A slip clutch in a toy's gear case has a sleeve that carries a spring, a dog and a loose nylon wheel. This part closes the clutch at the open end and supports it in the case wall. Distances run along the shaft from the wheel's mid-plane.

- The wheel's outer face is at 1.5 mm; the spring pushes it this way with 6 to 7 N, and it turns against this part whenever the clutch slips.
- The sleeve, 5.4 mm across, ends at 4.6 mm.
- The case wall runs from 10.7 to 12.0 mm, with a 6.2 mm hole.
- An eccentric begins at 12.3 mm.
- A hexagon shaft, 3 mm across flats, passes through everything.
- The worm that drives the wheel leaves room for 10 mm across.

The clutch must hold together as a unit before it goes into the case. 100,000 a year.

Three jobs lie along one axis, so this is one stepped sleeve, injection moulded in acetal, which slides well on the nylon wheel.

The inner end is bored 5.32 mm and pressed on the 5.4 mm sleeve. At the sleeve's end the bore steps down, and then tapers to 3.55 mm, so pressing stops there by itself. That step puts the collar's face at 1.5 mm, against the wheel, and so sets the spring's length without a gauge. The face is 7.5 mm across, and the narrow bore clears the hexagon's 3.46 mm corners.

A flange 8.4 mm across ends at 10.5 mm, 0.2 mm short of the case wall, and keeps the clutch from wandering outward. Beyond it a 6 mm journal turns in the wall's 6.2 mm hole and reaches 12.3 mm, where the eccentric stands. One core pin from the inner end forms both bores.

The part in build123d (millimetres):

```python
"""Shaft collar. Pressed on the driver's sleeve until this bottoms; the clutch is then a closed unit."""

import math
from build123d import *

DRAFT = 0.6  # degrees
LEAD = 0.3  # lead-in chamfers
HEX_ROUND = 3.55
WORM_WHEEL_W = 3
JOURNAL_D, COLLAR_D, COLLAR_T, COLLAR_Y, COLLAR_HUB_D = 6, 8.4, 1.2, 9.3, 7.5
SLEEVE_D = 5.4
SLEEVE_END = 4.6
SLIDER_Y = 12.3
CUT = Mode.SUBTRACT


def tan(angle):
    return math.tan(math.radians(angle))


def turned(profile, u=0, v=0, on=Plane.XY):
    """A solid of revolution through (radius, height) points, standing at u, v on a plane."""
    section = Face(Wire.make_polygon([(r, 0, z) for r, z in profile]))
    return Solid.revolve(section, 360, Axis.Z).moved(on.location * Pos(u, v))


def bore(d, start, end, lead=LEAD, draft=0):
    """A bore along z, d across at its end, with a lead-in at its start."""
    way, mouth = math.copysign(1, end - start), d / 2 + abs(end - start) * tan(draft)
    return turned([(0, start), (mouth + lead, start), (mouth, start + way * lead), (d / 2, end), (0, end)])


face, hub, journal = WORM_WHEEL_W / 2, COLLAR_HUB_D / 2, JOURNAL_D / 2
with BuildPart() as collar:
    with BuildSketch(Plane.XZ):
        Polygon((0, face), (hub, face), (hub + 0.1, COLLAR_Y), (COLLAR_D / 2, COLLAR_Y), (COLLAR_D / 2, COLLAR_Y + COLLAR_T), (journal, COLLAR_Y + COLLAR_T), (journal, SLIDER_Y - LEAD), (journal - LEAD, SLIDER_Y), (0, SLIDER_Y), align=None)
    revolve(axis=Axis.Z)
    add([bore(SLEEVE_D - 0.08, face, SLEEVE_END, 0.2), bore(HEX_ROUND, SLEEVE_END, SLIDER_Y, draft=DRAFT)], mode=CUT)

result = collar.part
```
